A free-running wheel at the tip of a robot's swing arm, round which a toothed belt returns.

- Datum: the arm's inner face, measured toward the robot, in mm.
- Pulley ring, to be carried: 25 wide, bored 41.94 to be pressed onto a 42 seat, lying from 2 to 27. The belt's middle is at 14.5.
- Belt back: 55 diameter on the pulley. Tread ribs reach 60 and touch the ground.
- Bearings: two of 6 × 13 × 5, with their middles at 9 and 20, on a fixed axle. The inner end of the axle carries a 7 mm washer.
- The axle thickens to 8 from 6.3 outward, and to 12 over the last 1.2 before the arm.
- Load: 83 N at the belt's middle in a hard landing, besides the belt's pull.
- The belt must not wander onto the arm. Grit and drips are normal.
- 80 a year, four to a robot.

The bearings lie evenly about the belt's middle, so each takes about half of the 83 N. I put both in a slim 17 mm hub. A 3 mm web near the arm joins it to a rim that carries the pulley.

The pulley is pressed onto a 42 mm seat, 7.5 mm long, up to a flange. That flange is 56 mm across and 1.5 mm thick. It stands 0.5 mm above the belt's back, so it keeps the belt off the arm, yet stays 2 mm inside the tread and off the ground. It clears the arm by 0.5 mm.

On the arm's side the wheel is dished to 38 mm, which makes room for the axle's thicker end. Between the bearings an 11 mm bore leaves a shoulder for each outer ring.

The wheel is turned from 6061. The pulley seat and the inboard bearing seat are cut in one chucking. The wheel is then turned round and set true to them for the other bearing seat. Black anodising protects it.

The model, in CadQuery:

```python
"""Idler wheel. A pulley is pressed on, up to its flange.
Z runs along the axle, outward from the middle of the robot; the arm's inner face lies at z = 126.5."""

import cadquery as cq

LEAD_IN = 0.3
GRIP = 0.01  # comes off a seat that holds a bearing ring
BELT_W = 24
FLANGE_R = 28
TEETH_W = BELT_W + 1
FLIPPER_TEETH_Y = 99.5
WHEEL_END = FLIPPER_TEETH_Y + TEETH_W
IDLER_BEARING = (6, 13)
BEARING_W = 5
PULLEY_BORE = 42
WHEEL_HOLLOW_D = 38
IDLER_END, IDLER_BEARINGS_Y, IDLER_BORE, IDLER_HUB_D, IDLER_WEB = 126, (104, 115), 11, 17, 3


def half_section(points):
    """Half a turned section from (radius, height) points."""
    return cq.Workplane("XZ").polyline(points).close()


def stepped(steps, lead_in=LEAD_IN, inside=False):
    """(radius, station) points along lands (diameter, from, to), with a lead-in on the outer corner of each step."""
    points = [(d / 2, z) for d, *ends in steps for z in ends]
    way, out = -1 if inside else 1, []
    for k, (r, z) in enumerate(points):
        start = k % 2 == 0
        neighbour = k - 1 if start else k + 1
        rise = way * (r - points[neighbour][0]) if 0 <= neighbour < len(points) else 1
        if rise < 1.5 * lead_in or not lead_in:
            out.append((r, z))
        else:
            edge = [(r - way * lead_in, z), (r, z + (lead_in if start else -lead_in))]
            out += edge if start else edge[::-1]
    return out


def turned(outside, inside, lead_in=LEAD_IN):
    bore = stepped(inside, lead_in, inside=True)
    return half_section(stepped(outside, lead_in) + bore[::-1]).revolve(360, (0, 0, 0), (0, 1, 0))


IDLER_DISH_Y = IDLER_BEARINGS_Y[1] + BEARING_W
IDLER_OUTSIDE = [(IDLER_HUB_D, IDLER_BEARINGS_Y[0], IDLER_DISH_Y - IDLER_WEB), (PULLEY_BORE, IDLER_DISH_Y - IDLER_WEB, WHEEL_END), (2 * FLANGE_R, WHEEL_END, IDLER_END)]
IDLER_SEAT_D = IDLER_BEARING[1] - GRIP  # the axle also shuts both bearings in against their shoulders
IDLER_INSIDE = [(IDLER_SEAT_D, IDLER_BEARINGS_Y[0], IDLER_BEARINGS_Y[0] + BEARING_W), (IDLER_BORE, IDLER_BEARINGS_Y[0] + BEARING_W, IDLER_BEARINGS_Y[1]),
                (IDLER_SEAT_D, IDLER_BEARINGS_Y[1], IDLER_DISH_Y), (WHEEL_HOLLOW_D, IDLER_DISH_Y, IDLER_END)]

result = turned(IDLER_OUTSIDE, IDLER_INSIDE)
```
